Water and grit from a petrol tank settle in this cup, which the owner removes once a season with a 10 mm open spanner. It screws up into a socket: from the socket's roof downwards, a 15 mm bore runs to 1.5 mm and an M16 x 1 thread from there to 8.8 mm, then a flat face and a 19.75 mm bore take a 15.5 x 1.5 O-ring. A soft filter rim, 12.8 mm across, stands 0.4 mm below the roof and must be pressed flush, and the filter's 5.8 mm tube hangs to 14.9 mm. It must hold 30 kPa at -20 to 60 °C outdoors; 200,000 a year.

One hard stop should set both seals, so the cup's rim lands on the roof. The rim runs from 11.2 to 14.4 mm in diameter and covers the filter's edge as well. The shoulder is 9.95 mm below the rim, which leaves the O-ring 1.15 mm and squeezes it 23%. The thread ends before the shoulder, so the ring sits on a plain neck.

The cup is a zinc die casting with rim, thread and shoulder turned in one chucking, which keeps that length true. The inside floor is 21.8 mm down, leaving 6.9 mm under the tube for sediment.

The 10 mm hexagon is 3 mm high and slightly drafted. A straight core must pass the neck, and the outside keeps the shoulder's 19 mm, so the wall below it is about 4 mm; that is weight I accept.

CAD program (FreeCAD, mm):

```python
"""Sediment cup. The thread runs out before the shoulder, and leaves a plain neck for the O-ring.

Z points up, and its origin is on the cup's axis, 11.5 mm above the socket's roof.
"""

import FreeCAD as App
import Part
from FreeCAD import Vector
from math import cos, radians, sin, tan

DRAFT = 1.5
CUP_BORE_Z = -20.3
CUP_THREAD = 16
ROOF_Z = -11.5
CUP_D = 19
CUP_AF = 10
CUP_CONE_Z, CUP_HEX_Z, CUP_END_Z = -28.5, -32.3, -35.3
CUP_ID, NOSE_D, NOSE_L = 11.2, 14.7, 2.2
CUP_SHOULDER_Z = CUP_BORE_Z - 1.15  # with the rim home on the roof, the shoulder squeezes its O-ring 23%


def slope(length, angle=DRAFT):
    """What a diameter gains over a length, at this angle a side."""
    return 2 * length * tan(radians(angle))


def rod(*corners):
    """A solid of revolution about Z, closed to the axis at both ends. Corners are (diameter, height) or (diameter, height, radius)."""
    points = [Vector(0, 0, corners[0][1]), *[Vector(d / 2, 0, h) for d, h, *_ in corners], Vector(0, 0, corners[-1][1])]
    edges = []
    start = points[0]
    for (d, h, *radius), before, point, after in zip(corners, points, points[1:], points[2:]):
        if radius:
            r = radius[0]
            back = (before - point).normalize()
            ahead = (after - point).normalize()
            half = back.getAngle(ahead) / 2
            first = point + back * (r / tan(half))
            middle = point + (back + ahead).normalize() * (r / sin(half) - r)
            last = point + ahead * (r / tan(half))
            edges.append(Part.LineSegment(start, first).toShape())
            edges.append(Part.Arc(first, middle, last).toShape())
            start = last
        else:
            edges.append(Part.LineSegment(start, point).toShape())
            start = point
    edges.append(Part.LineSegment(start, points[-1]).toShape())
    edges.append(Part.LineSegment(points[-1], points[0]).toShape())
    section = Part.Face(Part.Wire(edges))
    return section.revolve(Vector(0, 0, 0), Vector(0, 0, 1), 360)


def hexagon_wire(across_flats, z):
    """A hexagon about Z, with a corner on +X."""
    r = across_flats / 2 / cos(radians(30))
    points = [Vector(r * cos(radians(a)), r * sin(radians(a)), z) for a in range(0, 360, 60)]
    return Part.makePolygon(points + points[:1])


def cup_bowl():
    """The cup below its sealing shoulder."""
    hexagon = Part.makeLoft(
        [
            hexagon_wire(CUP_AF - slope(CUP_HEX_Z - CUP_END_Z), CUP_END_Z),
            hexagon_wire(CUP_AF + slope(1.5), CUP_HEX_Z + 1.5),
        ],
        True,
        True,
    )
    end_edges = [e for e in hexagon.Edges if e.CenterOfMass.z < CUP_END_Z + 0.01]
    hexagon = hexagon.makeChamfer(0.3, end_edges)
    return hexagon.fuse(
        rod((CUP_AF - 0.5, CUP_HEX_Z), (CUP_D - slope(CUP_SHOULDER_Z - CUP_CONE_Z), CUP_CONE_Z, 1), (CUP_D, CUP_SHOULDER_Z))
    )


def cup_hollow():
    return rod((CUP_AF - 4.5, CUP_END_Z + 2, 0.5), (CUP_ID - slope(ROOF_Z - CUP_CONE_Z, 1.4), CUP_CONE_Z - 1, 1), (CUP_ID, ROOF_Z))


result = (
    cup_bowl()
    .fuse(rod((CUP_THREAD, CUP_SHOULDER_Z), (CUP_THREAD, ROOF_Z - NOSE_L - (CUP_THREAD - NOSE_D) / 2),
              (NOSE_D, ROOF_Z - NOSE_L), (NOSE_D, ROOF_Z - 0.15), (NOSE_D - 0.3, ROOF_Z)))
    .cut(cup_hollow())
    .removeSplitter()
)
Part.show(result)
```
